Background: a compound gear in a wing servo spins on a fixed pin. A separate wheel drives this piece, and this piece drives the next wheel. z 0 is the face it stands on; sizes in mm.

- Pin: hardened, 0.99 diameter, to run with 0.01 of play.
- Driving wheel: z 0 to 0.8, pushed on from below against a stop. Its bore is splined to this piece's own tooth form, with a largest diameter of 2.90.
- Driven wheel: 26 teeth, module 0.3, 25°, shift -0.6, z 1.0 to 2.5, centres 5.25, reduction about 2.9.
- Below, it rests on a 2.0 diameter collar; the roof is at z 2.9. Leave about 0.05 of float, and rub near the pin only.
- Stall: about 100 N at the teeth; 735 rpm unloaded. Greased.
- Quantity: 3,000 a year. We can't hob finer than module 0.3, or ream or grind a 1 mm bore.

The reduction of 2.9 from a 26-tooth wheel needs 9 teeth. Shifted by +0.6, they have a 2.31 mm root circle, so 0.65 mm of steel remains round the 1.00 mm bore. The tips are topped at 3.55 mm.

The same teeth run on through the driving wheel's seat, so the hob passes straight through. Over the lowest 0.8 mm they are cut down to 2.91 mm, which makes a splined seat 0.01 mm tight in the wheel's bore. The full teeth above it are the stop. They reach z 2.55, just past the driven wheel.

A 2.3 mm collar carries on to z 2.85, so only a small ring rubs on the roof, with 0.05 mm of float. The material is 16MnCr5, case-hardened for the flanks. The bore is broached to size before hardening, as it can't be ground afterwards, so each lot must be gauged.

CAD program (build123d, mm):

```python
"""Pinion 3."""

import math
from collections import namedtuple
from build123d import *

FINE_LEAD = 0.1
Mesh = namedtuple("Mesh", "pinion wheel centres width backlash tip")
PIN_PITCH = 5.25
MESHES = [
    Mesh(7, 22, 4.2, 0.4, 0.04, 2.92),
    Mesh(8, 28, PIN_PITCH, 0.5, 0.03, 3.24),
    Mesh(8, 28, PIN_PITCH, 0.8, 0.015, 3.24),
    Mesh(9, 26, PIN_PITCH, 1.5, 0.012, 3.55),
    Mesh(10, 28, 5.7, 3.2, 0.012, 3.87),
]
MODULE, PRESSURE_ANGLE = 0.3, 25
SHIFT = 0.6  # of every pinion, for a thick root and rim; each wheel is shifted in to suit its centres, and thinned by the backlash
DECK = 25.5  # floor of the gear room under the first wheel
PROUD, WHEEL_GAP, END_PLAY = 0.1, 0.2, 0.05  # a thrust collar's height, the gap between two wheels, and the float of each stack
WHEEL_Z = [DECK + PROUD + sum(m.width + WHEEL_GAP for m in MESHES[:k]) for k in range(5)]  # underside of each wheel
WHEEL_TOP = [z + m.width for z, m in zip(WHEEL_Z, MESHES)]
CEILING = {"A": WHEEL_TOP[3] + 2 * WHEEL_GAP, "B": WHEEL_TOP[4] + WHEEL_GAP}
PIN_OF = {1: "A", 2: "B", 3: "A", 4: "B"}
PINION_FOOT = {1: PROUD, 2: PROUD, 3: 0, 4: 0}  # gears 1 and 2 stand on the deck, gears 3 and 4 on their collars
PINION_TOP = {1: WHEEL_Z[2], 2: WHEEL_Z[3], 3: CEILING["A"] - END_PLAY, 4: CEILING["B"] - END_PLAY}
TEETH_TOP = {n: WHEEL_TOP[n] + END_PLAY for n in PIN_OF}
HUB_D = {n: MODULE * MESHES[n].pinion + 0.2 for n in PIN_OF}  # the pinion's teeth, cut down, are the spline through which its wheel drives it
CORE_D = {n: d - 0.6 for n, d in HUB_D.items()}  # just under the roots: the thrust collars, and the wheel's bore before it is broached
GRIP = 0.01
PIN_BORE = {"A": 1, "B": 1.2}
UP = (Align.CENTER, Align.CENTER, Align.MIN)


def level(z):
    return Plane.XY.offset(z)


def facing(x, y, z, way):
    """A place whose z points out of the face that a hole goes into: way is 1 on a top face, -1 on an underside."""
    return Location((x, y, z), (0 if way > 0 else 180, 0, 0))


def gear_outline(teeth, shift, tip_d, thinning=0):
    """Involute teeth with rounded roots; the first tooth points along x."""
    alpha = math.radians(PRESSURE_ANGLE)
    pitch, tip = MODULE * teeth / 2, tip_d / 2
    base, root = pitch * math.cos(alpha), pitch + (shift - 1.25) * MODULE
    thick = MODULE * (math.pi / 2 + 2 * shift * math.tan(alpha)) - thinning
    start = max(base, root + 0.25 * MODULE)
    radii = [start + (tip - start) * (k / 6) ** 1.5 for k in range(7)]
    rolls = [math.acos(min(base / r, 1)) for r in radii]
    flank = [(r, thick / 2 / pitch + math.tan(alpha) - alpha - math.tan(a) + a) for r, a in zip(radii, rolls)]
    step, edges = 2 * math.pi / teeth, []

    def polar(r, angle):
        return Vector(r * math.cos(angle), r * math.sin(angle))

    for k in range(teeth):
        rising = [polar(r, k * step - half) for r, half in flank]
        falling = [polar(r, k * step + half) for r, half in reversed(flank)]
        edges += [
            Edge.make_spline(rising),
            Edge.make_three_point_arc(rising[-1], polar(tip, k * step), falling[0]),
            Edge.make_spline(falling),
            Edge.make_three_point_arc(falling[-1], polar(root, (k + 0.5) * step), polar(start, (k + 1) * step - flank[0][1])),
        ]
    return Face(Wire(edges))


def pinion_outline(mesh):
    return gear_outline(mesh.pinion, SHIFT, mesh.tip)


n = 3

mesh, hub, foot = MESHES[n], MESHES[n - 1].width, PINION_FOOT[n]
bore = PIN_BORE[PIN_OF[n]]
with BuildPart() as pinion:
    Cylinder((HUB_D[n] + GRIP) / 2, hub, align=UP)
    chamfer(pinion.edges().group_by(Axis.Z)[0], FINE_LEAD)
    extrude(pinion_outline(mesh), amount=hub, mode=Mode.INTERSECT)
    extrude(level(hub) * pinion_outline(mesh), amount=TEETH_TOP[n] - WHEEL_TOP[n - 1])
    with Locations((0, 0, -foot)):  # the thrust collar above the teeth; with a foot of 0 there is none below
        Cylinder(CORE_D[n] / 2, foot + PINION_TOP[n] - WHEEL_Z[n - 1], align=UP)
    with Locations(facing(0, 0, -foot, -1)):
        CounterSinkHole(bore / 2, bore / 2 + FINE_LEAD, counter_sink_angle=90)

result = pinion.part
```
